A drone's battery is changed after every flight, by hand and often with wet fingers. This part keeps it in its cradle.

- Datum: the middle of the cradle's floor. The pack is 68 mm wide and 29 mm high, with edges of 3 mm radius. It stands on a pad 2 mm above the floor.
- A fixed round bar, 4 mm thick, runs along each side of the pack. The bars' centres are 37 mm to each side and 3.5 mm above the floor, and 21 mm of their length is free.
- Above the pack, 6 mm are free under the lid.
- The pack weighs 450 g. At the drone's full thrust, 40 N on 1.7 kg, it can pull with 10.6 N in any direction.
- The part must not get lost when the pack is out.
- One per drone, 100 a year.

Changing packs by hand suggests hook-and-loop tape: it needs no buckle under the low lid and takes up any slack. It is cut to length and sewn.

One end is sewn round a bar, so the strap stays with the drone. The other passes over the pack, round the second bar and back over itself. Pulling it against that bar tightens it. Folded back like this, the tape meets itself with one and the same face, the one turned away from the pack. That face must therefore carry both hooks and loops: back-to-back tape, with hooks on one face and loops on the other, would not grip.

The bars leave 1 mm beside the pack and 1.5 mm above the floor, so the tape is 1 mm thick. It is 20 mm wide, which leaves 0.5 mm at each end of the bar's free length.

On top of the pack 52 mm of the lap lies flat. Each side carries half the pull, so the lap sees at most 5.3 / (52 x 20) = 0.005 MPa in shear, a light load for this tape. The last few millimetres turn up as a grip and rise 3.4 mm above the pack.

The part in build123d (millimetres):

```python
"""Battery strap. It runs across the pack along Y; the middle of the cradle's floor lies at (0, 0, 54.5)."""

import math
from build123d import *

WEBBING = 1
LAYER_GAP = 0.05
STRAP_W = 20
WALL = 2
BELLY_Z = 52.5
FLOOR_Z = BELLY_Z + WALL
BAR_D = 4
BATTERY = (68, 110, 29)
BATTERY_R = 3
PAD_T = 2
BATTERY_Z = FLOOR_Z + PAD_T
BATTERY_BAR = (BATTERY[0] / 2 + WEBBING + BAR_D / 2, FLOOR_Z + 3.5)


def spot(y, z, r, angle):
    return (y + r * math.sin(math.radians(angle)), z + r * math.cos(math.radians(angle)))


def belt(rounds, first, last):
    """A strip drawn taut over rounds (y, z, radius; negative where it bends the other way): each round with the angles at which the strip meets and leaves it."""
    angles = [first]
    for (y0, z0, r0), (y1, z1, r1) in zip(rounds, rounds[1:]):
        angle = math.degrees(math.atan2(y1 - y0, z1 - z0) - math.acos((r0 - r1) / math.hypot(y1 - y0, z1 - z0)))
        turn = (angle - angles[-1]) % 360
        angles.append(angles[-1] + (turn if r0 > 0 else turn - 360))
    return [(*r, a, b) for r, a, b in zip(rounds, angles, angles[1:] + [last])]


def belt_edges(path, lift):
    edges, end = [], None
    for y, z, r, a, b in path:
        points = [spot(y, z, r + lift, t) for t in (a, (a + b) / 2, b)]
        edges += [Edge.make_line(end, points[0])] if end else []
        edges.append(Edge.make_three_point_arc(*points))
        end = points[2]
    return edges


def strip_section(path, thickness):
    inner, outer = belt_edges(path, 0), belt_edges(path, thickness)
    return Face(Wire([*inner, *outer, Edge.make_line(inner[0] @ 0, outer[0] @ 0), Edge.make_line(inner[-1] @ 1, outer[-1] @ 1)]))


EYE = -(BAR_D / 2 + WEBBING)
PACK_X, PACK_Z, OVER_PACK = BATTERY[0] / 2 - BATTERY_R, BATTERY_Z + BATTERY[2] - BATTERY_R, BATTERY_R + 2 * WEBBING + LAYER_GAP
BATTERY_PATH = belt([(-PACK_X, PACK_Z, -OVER_PACK), (-PACK_X - OVER_PACK - BAR_D, BATTERY_BAR[1] + 8, BAR_D), (-BATTERY_BAR[0], BATTERY_BAR[1], EYE),  # sewn tail
                     (-PACK_X, PACK_Z, BATTERY_R), (PACK_X, PACK_Z, BATTERY_R), (*BATTERY_BAR, EYE),
                     (PACK_X, PACK_Z, -OVER_PACK), (10 - PACK_X, PACK_Z + OVER_PACK + 10, 10)], 180, -150)  # lap, and its lifted end
path = BATTERY_PATH
thickness = WEBBING
width = STRAP_W

with BuildPart() as part:
    extrude(Plane.YZ * strip_section(path, thickness), width / 2, both=True)

result = part.part
```
